On a crop sprayer's boom, a union nut holds each outlet together. We need the piece that carries liquid from that joint down to the spray tip.

All heights are below the boom's axis.
- Above it, a check valve's flange, 12.6 mm across, has its underside at 44.5.
- The nut has a 13 mm bore that ends in a shoulder at 47. Below that its bore is 11.3 mm, and it must slide on from the tip's end.
- The tip has an M5 male thread 5 mm long, and a shoulder 8 mm across.
- Flow is 0.3 litres a minute, at up to 5 bar, with farm chemicals.
- The ground is at 224; the tip reaches 9.5 mm past its shoulder and must stay 100 mm clear.
- Sixteen per aircraft, 960 a year.

Everything here is round and on one axis, and 960 a year suits bar turning. I use 6061 aluminium. Left bare it doesn't stand up to farm chemicals, as copper fungicides and salty mixes pit it. So after turning and tapping it is anodised to 15 µm and sealed, bore included, and it must be rinsed with clean water after each day's spraying. Half of the coat grows outward, which takes 0.03 mm off the thread's pitch diameter. A 6H thread could then bind on the tip, so the tap is a 6G, which cuts 0.024 mm larger.

The top is a flange 12.6 mm across and 2.5 mm thick. The nut's shoulder pulls it up against the valve's flange. Below it the stem is never wider than 11 mm, so the 11.3 mm nut passes over it from the tip's end. It tapers to 8 mm, flush with the tip's shoulder.

The bore is 4.2 mm, also the core size of the M5 thread, so one drill makes both. At 0.3 l/min the liquid moves at only 0.36 m/s. The thread is 6.5 mm deep for a 5 mm shank, so the tip seats on its shoulder. The stem is 42 mm long, which leaves the tip 128 mm above the ground. Seven shallow grooves ring the taper; the thinnest wall, at the lowest one, is 1.2 mm.

CAD program (build123d, mm):

```python
"""Nozzle stem. Anodised to 0.015 mm and sealed after tapping, bore included."""

import math
from collections import namedtuple
from build123d import *

Turned = namedtuple("Turned", "outside inside grooves axis", defaults=((), (), "Z"))  # corners (d, z[, radius]) with z rising; grooves (d, from, to)
PITCH = {2.5: 0.45, 3: 0.5, 4: 0.7, 5: 0.8, 6: 1, 8: 1.25, 10: 1, 12: 1.5, 14: 1}  # fine from M10
STEM_RIBS = 7
STEM_RIB_PITCH = 4
TIP_Z = -86.5
TIP_THREAD = 5  # tapped 6G, to leave room for the coat
NOZZLE_STEM = Turned([(8, TIP_Z), (11, -53), (11, -47), (12.6, -47), (12.6, -44.5)], [(TIP_THREAD, TIP_Z), (TIP_THREAD, TIP_Z + 6.5), (4.2, TIP_Z + 6.5), (4.2, -44.5)],
                     [(7.4 + 0.35 * k, -82 + STEM_RIB_PITCH * k, -81 + STEM_RIB_PITCH * k) for k in range(STEM_RIBS)])
CUT = Mode.SUBTRACT
ON_BED = (Align.CENTER, Align.CENTER, Align.MIN)


def outline(corners, plane=Plane.XY):
    """A sketch from corners (u, v) or (u, v, radius)."""
    corners = [c for c, after in zip(corners, [*corners[1:], corners[0]]) if math.dist(c[:2], after[:2]) > 1e-6]
    if sum(a[0] * b[1] - b[0] * a[1] for a, b in zip(corners, [*corners[1:], corners[0]])) < 0:
        corners.reverse()
    with BuildSketch(plane) as sketch:
        Polygon(*[c[:2] for c in corners], align=None)
        for u, v, radius in (c for c in corners if len(c) > 2 and c[2]):
            fillet(sketch.vertices().sort_by_distance((u, v, 0))[0], radius)
    return sketch.sketch


def rod(at, along, d, length, mode=Mode.ADD):
    with Locations(Plane(at, z_dir=along)):
        Cylinder(d / 2, length, align=ON_BED, mode=mode)


def spin(shape, mode=Mode.ADD):
    """Revolves a turned section, and cuts its grooves."""
    inside = shape.inside or [(0, shape.outside[0][1]), (0, shape.outside[-1][1])]
    axis, plane = (Axis.Z, Plane.XZ) if shape.axis == "Z" else (Axis.X, Plane.YX)
    revolve(outline([(d / 2, *rest) for d, *rest in [*shape.outside, *inside[::-1]]], plane), axis, mode=mode)
    rim = max(c[0] for c in shape.outside) / 2 + 1
    for d, low, high in shape.grooves:
        revolve(outline([(d / 2, low), (rim, low), (rim, high), (d / 2, high)], plane), axis, mode=CUT)


def drill(holes):
    """Plain, counterbored and tapped holes; a thread stands at its major diameter."""
    for hole in holes:
        rod(hole.at, hole.along, hole.d - PITCH[hole.d] if hole.tap else hole.d, hole.depth, CUT)
        if hole.tap:
            rod(hole.at, hole.along, hole.d, hole.tap, CUT)
        if hole.sink:
            rod(hole.at, hole.along, *hole.sink, CUT)


shape = NOZZLE_STEM
holes = ()

with BuildPart() as piece:
    spin(shape)
    drill(holes)

result = piece.part
```
